- Sheds the heat of one 40 × 40 mm thermoelectric module, about 52 W, into a fan's air. The module sits on top, at the datum.
- Two M4 screws at x = ±27.5 mm, y = 0 pull sink and module up against a cold plate with 630 N each. They sit on insulating washers with an 8 mm flange and a 5.4 mm shank, under disc springs.
- An 80 mm fan blows up from below, centred on the datum. Its M4 screws are on a 71.5 mm square, and its face may be up to 50 mm below the module.
- A thermal cut-out is held by an M3 screw at x = −10, y = 40 mm.
- The next sink's centre is 89 mm away in x. Room in y: 60 mm to the front, 75 mm to the rear.
- Aim: about 20 K above room air.
- Two per instrument, 120 a year.

52 W at 20 K asks for about 0.4 K/W, which needs finned area and forced air. A catalogue extrusion gives both without a die of my own; I saw it to 120 mm, then mill and drill it.

The profile is 78.5 mm wide, which leaves 10.5 mm to the next sink. Its 8 mm base spreads the heat from the 40 mm module. Twelve fins, 34 mm high at 5 mm pitch, give 12 × 2 × 34 × 120 mm, about 0.1 m². I expect that to reach 0.4 K/W; it is still to be tested.

Two solid ribs, 7 mm wide, stand outside the fins on the fan's hole spacing, so its M4 screws thread straight into them. The air leaves at both open ends.

The clamping screws fall on the outermost fins. I notch those over 10 mm, down to the base, for the washers and springs. The next fin's foot stands 4.1 mm from the screw's axis, which would leave the washer's 8 mm flange 0.1 mm, less than an extrusion holds. So the notch is 9 mm wide and gives the flange 0.5 mm; this takes 0.4 mm off the next fin's side and still clears the rib by 0.25 mm. The holes are 5.5 mm, so the insulating shanks fit.

The model, in CadQuery:

```python
"""Heat sink. One to a module; the fan's air leaves it at the front and at the rear."""

from math import radians, tan
import cadquery as cq

SIDES = (-1, 1)
PITCH = {2: 0.4, 2.5: 0.45, 3: 0.5, 4: 0.7, 5: 0.8, 6: 1, 8: 1}  # coarse threads, except M8, which is fine
CLEAR = {2: 2.4, 2.5: 2.9, 3: 3.4, 4: 4.5, 5: 5.5}
DRILL_POINT = 140
STACK_SCREWS = [(s * 27.5, 0) for s in SIDES]
SINK_BASE, SINK_Y, SINK_RIB, FIN_H, FIN_T, FIN_PITCH, FINS, FIN_NOTCH = 8, (-52, 68), 7, 34, (1.8, 1.2), 5, 12, (10, 9)
FAN_HOLES = 71.5
CUTOUT_AT = (-10, 40)
FAN_SCREWS = [(a * FAN_HOLES / 2, b * FAN_HOLES / 2) for a in SIDES for b in SIDES]


def tapped_hole(size, depth):
    """A cutter for a blind tapped hole that goes up from the origin; it ends in the drill's cone."""
    r, drill_r = size / 2, (size - PITCH[size]) / 2
    drill_depth = depth + 3 * PITCH[size]
    tip = drill_depth + drill_r / tan(radians(DRILL_POINT / 2))
    return (
        cq.Workplane("XZ")
        .polyline([(0, 0), (r, 0), (r, depth), (drill_r, depth), (drill_r, drill_depth), (0, tip)])
        .close()
        .revolve(360, (0, 0), (0, 1))
    )


def sink_section():
    """A catalogue profile for 80 mm fans: all its fins lie between the two ribs that take the fan's screws."""
    root, tip = FIN_T
    outer = (FAN_HOLES + SINK_RIB) / 2
    inner = outer - SINK_RIB
    top, bottom = -SINK_BASE, -SINK_BASE - FIN_H
    points = [(-outer, 0), (-outer, bottom), (-inner, bottom), (-inner, top)]
    for i in range(FINS):
        x = (i - (FINS - 1) / 2) * FIN_PITCH
        points += [(x - root / 2, top), (x - tip / 2, bottom), (x + tip / 2, bottom), (x + root / 2, top)]
    return points + [(inner, top), (inner, bottom), (outer, bottom), (outer, 0)]


sink = (
    cq.Workplane("XZ", origin=(0, SINK_Y[0], 0))
    .polyline(sink_section())
    .close()
    .extrude(SINK_Y[0] - SINK_Y[1])
)

# room for the stack screws' washers and springs; it shaves the next fin
notches = (
    cq.Workplane("XY", origin=(0, 0, -SINK_BASE))
    .pushPoints(STACK_SCREWS)
    .slot2D(*FIN_NOTCH, angle=90)
    .extrude(-FIN_H)
)
sink = sink.cut(notches)

sink = (
    sink.copyWorkplane(cq.Workplane("XY"))
    .pushPoints(STACK_SCREWS)
    .hole(CLEAR[5], SINK_BASE)
)

fan_hole = tapped_hole(4, 11.5)
for x, y in FAN_SCREWS:
    sink = sink.cut(fan_hole.translate((x, y, -SINK_BASE - FIN_H)))

sink = (
    sink.copyWorkplane(cq.Workplane("XY"))
    .pushPoints([CUTOUT_AT])
    .hole(3, SINK_BASE)
)

result = sink
```
